This part joins two drives in a walking robot's left hip: one rolls the leg sideways, the one below turns it. 100 a year.

Origin on the roll axis; x left, y back, z up.
- Roll drive: 120 mm body behind a mounting face at y = -40, with a 98 mm register and eight M5 screws from the front on a 110 mm circle, the first 22.5 degrees from vertical.
- In front of y = -50 a 95 mm disc turns on the roll axis.
- Turning drive: upright axis at x = -25, y = 0. Its output face at z = -85 has a 45 mm pilot and eight M5 on a 62 mm circle, 43 degrees apart, with the wider gap toward +x.
- The pelvis passes close: between y = -30 and 30, stay on the +x side of x = -60.
- Peak loads: 240 N m about y, 180 N m about x.
- A cable clip needs a 3.4 mm hole.

Two faces at right angles, one upright and one level, call for an angle. At 100 a year I mill it from a block of 7075, from four sides.

The upright is a 9 mm ring round the roll drive's register, 123 mm across, and ends 1 mm short of the turning disc. The foot is 15 mm thick and 77 mm across. It leaves 10 mm under the roll drive for its screw heads.

The 180 N m about x bends the neck between them the weak way. A neck 58 x 9 mm would see 230 MPa. An 8 mm rib on its front makes it 17 mm thick, and the stress above the foot falls to about 65 MPa. The rib reaches 40 mm up, and the 98 mm bore runs on through it, so the disc still turns freely.

A flat at x = -59 trims the foot's inner edge to pass the pelvis. Inside, the corner has a 5.5 mm radius for the cutter.

The part in build123d (millimetres):

```python
"""Left hip yoke."""

import functools
import math
from dataclasses import dataclass, replace
from build123d import *

X, Y, Z = Vector(1, 0, 0), Vector(0, 1, 0), Vector(0, 0, 1)
FAR = 600
HIP_ROLL_X = 155
LEG_X = 130
HIP_DROP = 12
YAW_DROP = 97
HIP_ROLL_FACE = 50
SEAT = 0.01
PLATE_PRESS = (0.06, 0.09)
CLEAR = {2: 2.4, 3: 3.4, 4: 4.5, 5: 5.5, 6: 6.6, 8: 9}
HEAD = {2: 3.8, 3: 5.5, 4: 7, 5: 8.5, 6: 10}
DOWEL = (3, 10)
CORNER = 5.5  # inside corners of milled pieces
BOARD = 1.6


@dataclass(frozen=True)
class Drive:
    """One size of joint module. Its output face is z = 0, and the case lies toward -z."""

    name: str
    d: float
    plate: float  # the link's wall that the case is bolted to
    nose: float  # output face to mounting face
    case_bolts: tuple  # count, thread, circle
    output_bolts: tuple  # and the degrees between them: the one wider gap lets a link go on in one way only
    cover_count: int
    pilot: float
    bearing: tuple  # crossed rollers: bore, inner ring's wall, width
    gear_width: float
    ratio: int  # negative for a strain wave gear
    motor: tuple  # stator outside, bore, length
    ball: tuple  # rotor bearings: number, bore, outside
    tube: float
    brake: float  # its length
    notch: float  # in the rear cover, for the plugs
    torque: tuple  # rated and peak, N m
    grams: tuple  # crossed roller bearing, reducer, stator, rotor
    inward: tuple = (1, -1)  # the sides of the board whose sockets face the hollow shaft
    like: object = None  # the shorter size whose flange, bearings, plate and board it shares

    def __post_init__(self):
        journal, race, width = self.bearing
        mount = -self.nose
        front = mount - width - self.gear_width
        wall = front + SPIGOT - BALL_WIDTH - 1
        shield = wall - self.motor[2] - 2
        sensing = shield - SHIELD - self.brake
        board = sensing - SENSING
        rim = board - BOARD - BOARD_ROOM
        tip = min(mount - width - HUB, front + SPIGOT + (FAR if self.ratio > 0 else 9)) - 0.5
        large, heavy = self.d >= 100, self.d >= 70  # the heavy ones have XT30 plugs and 2 mm2 cores
        vars(self).update(keeper=2 + large, plate_press=PLATE_PRESS[large], dowel=next(n for n in STACK_DOWELS if n >= DOWEL[1] / 2 + self.gear_width + 2), heavy=heavy,
                          cores=LEG_CORES if heavy else ARM_CORES, sockets=LEG_SOCKETS if heavy else ARM_SOCKETS, crossing=CROSSINGS[heavy + large])
        vars(self).update(journal=journal, flange=journal + 2 * race - 1, spigot=journal + 2 * race + 2, gear_bore=journal + 2 * race + 1, shaft=self.ball[1], rotor_seat=self.ball[1] + SEAT, board_d=self.motor[0] + 3,
                          cover_bolts=(self.cover_count, 3, self.case_bolts[2]), mount=mount, hub=mount - width / 2, gear=mount - width, front=front, wall=wall, shield=shield,
                          tip=tip, sensing=sensing, board=board, rim=rim, back=rim - COVER, track=2 * self.ball[1] - 1)


BALL_WIDTH = 4
SPIGOT = 2
HUB = 4
SHIELD = 6
SENSING = 5
COVER = 7.1
BOARD_ROOM = 0.3
FLAT = 0.5
STACK_DOWELS = (20, 26, 32)
CROSSINGS = ((-0.5, -0.5, 0.7, (-1.4, -0.1, 1.5), 0.2, 4), (-1.2, -0.5, 0.65, (-2.1, 0.3, 2.4), 0, 5.5), (-4.5, 0.2, 1.3, (-3.1, -0.7, 3), -0.9, 8.5))
LEG_SOCKETS, ARM_SOCKETS = (6.1, 1.1, -7.3), (4.2, 2.2, -5.4)  # across a board: the supply's two poles, and the signal socket
LEG_CORES = (2.3, 2.3, 1.3)
ARM_CORES = (1.3, 1.3, 1.3)
HIP = Drive("Hip", 120, 9, 10, (8, 5, 110), (10, 6, 80, 34), 6, 60, (90, 3, 10), 18, 25, (100, 71, 19), (6704, 20, 27), 16, 0, 22, (55, 180), (330, 820, 430, 190), (-1,))
HIP_ROLL = replace(HIP, name="Hip roll", gear_width=24, motor=(100, 71, 34), torque=(110, 240), grams=(330, 1090, 810, 380), like=HIP)  # twice the iron: on one foot it holds 100 N m
WAIST = Drive("Waist", 100, 8, 9, (8, 4, 91), (8, 5, 62, 43), 4, 45, (70, 4, 9), 17, 25, (82, 58, 17), (6704, 20, 27), 16, 0, 22, (32, 100), (240, 540, 260, 120), (-1,))
YOKE_FOOT = 15
YOKE_RIB = (8, 40)
YOKE_NECK, YOKE_FLAT = (-22, 36), -59


def facing(origin, way, across=None):
    """A place whose z points along way."""
    way = Vector(way)
    return Location(Plane(origin, across or (X if abs(way.X) < 0.9 else Y), way))


def bolt_circle(at, bolts, z=0):
    count, _, circle, step = (*bolts, 360 / bolts[0])[:4]
    return [at * Rot(0, 0, 180 + (k - (count - 1) / 2) * step) * Pos(circle / 2, 0, z) for k in range(count)]


def rods(places, d, z0, z1, draft=0.0):
    if draft:
        return [Solid.make_cone(d / 2, d / 2 + draft * (z1 - z0), z1 - z0, Plane(place * Pos(0, 0, z0))) for place in places]
    return [Solid.make_cylinder(d / 2, z1 - z0, Plane(place * Pos(0, 0, z0))) for place in places]


def block(x0, x1, y0, y1, z0, z1):
    return Solid.make_box(x1 - x0, y1 - y0, z1 - z0, Plane((x0, y0, z0)))


def drill(places, d, depth):
    """Holes that go down from the places."""
    if places:
        add(rods(places, d, -depth, 0), mode=Mode.SUBTRACT)


def clear(places, m, depth, sunk=False):
    """Clearance holes, counterbored for cap screws if sunk."""
    drill(places, CLEAR[m], depth)
    if sunk:
        drill(places, HEAD[m] + 0.5, m)


def both_sides(points):
    """A closed outline from its right half."""
    return [*points, *((-p[0], *p[1:]) for p in reversed(points) if p[0])]


def outline(plane, points):
    """A polygon; a third number rounds that corner."""
    with BuildSketch(plane) as sketch:
        with BuildLine():
            Polyline(*(p[:2] for p in points), close=True)
        make_face()
        for p in points:
            if len(p) > 2:
                fillet(sketch.vertices().sort_by_distance((*p[:2], 0))[0], p[2])
    return sketch.sketch


def lobed(plane, discs, points, blend=CORNER):
    """A polygon with discs (x, y, radius) on it, and the corners between them blended."""
    with BuildSketch(plane) as sketch:
        add(outline(Plane.XY, points))
        for x, y, r in discs:
            with Locations((x, y)):
                Circle(r)
        edges = sketch.edges()
        turns = lambda v: [e.tangent_at(t) for e in edges for t in (0, 1) if (e @ t - Vector(v)).length < 1e-4]
        kinks = [v for v in sketch.vertices() if any(abs(math.dist((v.X, v.Y), d[:2]) - d[2]) < 1e-4 for d in discs) and abs(turns(v)[0].dot(turns(v)[1])) < 0.999]
        if kinks:
            fillet(kinks, blend)
    return sketch.sketch


def slab(sketch, way, start, end, mode=Mode.ADD):
    """Extrudes a sketch that lies through the origin, from start to end along way."""
    extrude(sketch.moved(Location(way * start)), end - start, dir=way, mode=mode)


def case_seat(m, at, rib=0.0):
    """In a link: the H7 bore for a module's spigot, and its counterbored bolt circle."""
    top = m.mount + m.plate
    drill([at * Pos(0, 0, top + rib)], m.spigot, m.plate + rib)
    clear(bolt_circle(at, m.case_bolts, top), m.case_bolts[1], m.plate)
    drill(bolt_circle(at, m.case_bolts, top + rib), HEAD[m.case_bolts[1]] + 0.5, m.case_bolts[1] + rib)


def output_seat(m, at, wall, sunk=False):
    """In a link: the H7 bore for an output's pilot, and its bolt circle."""
    drill([at * Pos(0, 0, wall)], m.pilot, wall)
    clear(bolt_circle(at, m.output_bolts, wall), m.output_bolts[1], wall, sunk)


def angle_bracket(at, foot, upright, width, knee=None, web=0.0, gusset=None, flare=None, relief=0.0, rib=None, blend=8):
    """Two round ends at right angles. foot: radius, thickness, y of its centre; it lies on z = 0. upright: radius, thickness, x of its inner face, y and z of its centre.
    width: the y limits of the neck. knee: x and z at which a slanted web leaves the foot and meets the upright. web: its thickness.
    gusset: in place of that, x and z at which the web's inside meets foot and upright. flare: the two z between which the neck widens to the upright's diameter.
    relief: how far the inner radius is sunk into the upright. rib: thickness and height of a doubler on the neck's outside."""
    (ra, ta, ya), (rb, tb, inner, yb, high), (y0, y1) = foot, upright, width
    outer, top = inner + tb, high + rb + 1
    if knee:
        rise, web = knee[1] / (outer - knee[0]), web or max(ta, tb)
        lift = web * math.hypot(1, rise)
        gusset = gusset or (knee[0] + (ta - lift) / rise, lift + (inner - knee[0]) * rise)
        corner = [(knee[0], 0), (outer, knee[1]), (outer, top), (inner, top), (inner, gusset[1], CORNER), (gusset[0], ta, CORNER)]
    elif relief:
        corner = [(outer, 0, 4), (outer, top), (inner, top), (inner, ta + 14), (inner + relief, ta + 11, CORNER), (inner + relief, ta, CORNER)]
    else:
        corner = [(outer, 0, 4), (outer, top), (inner, top), (inner, ta, CORNER)]
    with BuildPart() as part:
        add(block(0 if knee else inner - 6, outer, y0, y1, 0, high))
        slab(lobed(Plane.XY, [(0, ya, ra)], [(0, y0), (FAR, y0), (FAR, y1), *([(0, y1)] if y1 < ya + ra else [(inner - 9, y1, 6), (0, ya + ra - 12)])], blend), Z, 0, ta)
        if flare:
            slab(outline(Plane.YZ, both_sides([(y1, 0), (y1, flare[0], blend), (rb, flare[1], blend), (rb, high + rb, rb - FLAT)])), X, 0, outer)
        else:
            slab(lobed(Plane.YZ, [(yb, high, rb)], [(y0, high), (y0, -FAR), (y1, -FAR), (y1, high)], blend), X, inner, outer)
        slab(outline(Plane.XZ, [(FLAT - ra, ta), (FLAT - ra, 0), *corner]), Y, -FAR, FAR, Mode.INTERSECT)
        if rib:
            slab(outline(Plane.XZ, [(inner, 0), (outer + rib[0], 0, 8), (outer + rib[0], rib[1]), (outer, rib[1], CORNER), (outer, rib[1] + 6), (inner, rib[1] + 6)]), Y, y0, y1)
    add(part.part.moved(at))


@dataclass(frozen=True)
class Fitting:
    """A bought coupler or clip, which grips the cores. It sits on z = 0, with its barbed peg in a hole or its sides in a cable slot; the cores run along x. Barbs are left out"""

    name: str
    what: str
    size: tuple
    peg: float
    cores: tuple
    through: bool = False

    def holes(self, places):
        drill(places, self.peg, PEG_DEPTH * self.peg + 0.5)

    def fit(self, bench, link, host, place):
        """Pushes it home, and gives the two points at which the cores enter and leave."""
        join(bench.put(link, self.name, place, Plane(place).z_dir, 8), host, "press")
        return [(link.shifted(place), (s * self.size[0] / 2, 0, self.size[2] / 2), X, [y * Y for y in side_by_side(self.cores)]) for s in (-1, 1)]


PEG_DEPTH = 1.25
CABLE_CLIP = Fitting("Cable clip", "cushioned push-mount cable clamp", (8, 10, 5), 3.4, LEG_CORES, through=True)
HIP_ROLL_SEAT = facing((0, -HIP_ROLL_FACE, 0), -Y, -Z)
HIP_YAW_SEAT = facing((LEG_X - HIP_ROLL_X, 0, HIP_DROP - YAW_DROP), Z)
YOKE_CLIP = HIP_YAW_SEAT * facing((-2, WAIST.output_bolts[2] / 2, YOKE_FOOT), Z, -Y)


@functools.cache
def make_left_hip_yoke():
    drop = YAW_DROP - HIP_DROP
    with BuildPart() as part:
        angle_bracket(facing((0, 0, -drop), Z, -Y), (WAIST.flange / 2, YOKE_FOOT, LEG_X - HIP_ROLL_X), (HIP.d / 2 + 1.5, HIP.plate, HIP_ROLL_FACE + HIP.mount, 0, drop), YOKE_NECK, rib=YOKE_RIB)
        scoop = [(-FAR, 11.5 - drop), (-33, 11.5 - drop, CORNER), (-33, 20 - drop), (-FAR, 20 - drop)]  # room for the cutter under the ring
        slab(outline(Plane.YZ, scoop), X, -FAR, YOKE_NECK[0], Mode.SUBTRACT)
        add(block(-FAR, YOKE_FLAT, -30, 30, -drop, YOKE_FOOT - drop), mode=Mode.SUBTRACT)  # passes the pelvis as the leg rolls inward
        output_seat(WAIST, HIP_YAW_SEAT, YOKE_FOOT)
        case_seat(HIP_ROLL, HIP_ROLL_SEAT, YOKE_RIB[0])
        CABLE_CLIP.holes([YOKE_CLIP])
    return part.part


JOINS, JOINTS, STOPS, COUPLES, LOOPS, SPRINGS, MOTORS, CABLES, TOOLS = ([] for _ in range(9))


def join(a, b, how):
    JOINS.extend([one, b[0], how] for one in a)


def side_by_side(cores):
    return [sum(cores[:k]) + (d - sum(cores)) / 2 for k, d in enumerate(cores)]


result = make_left_hip_yoke()
```
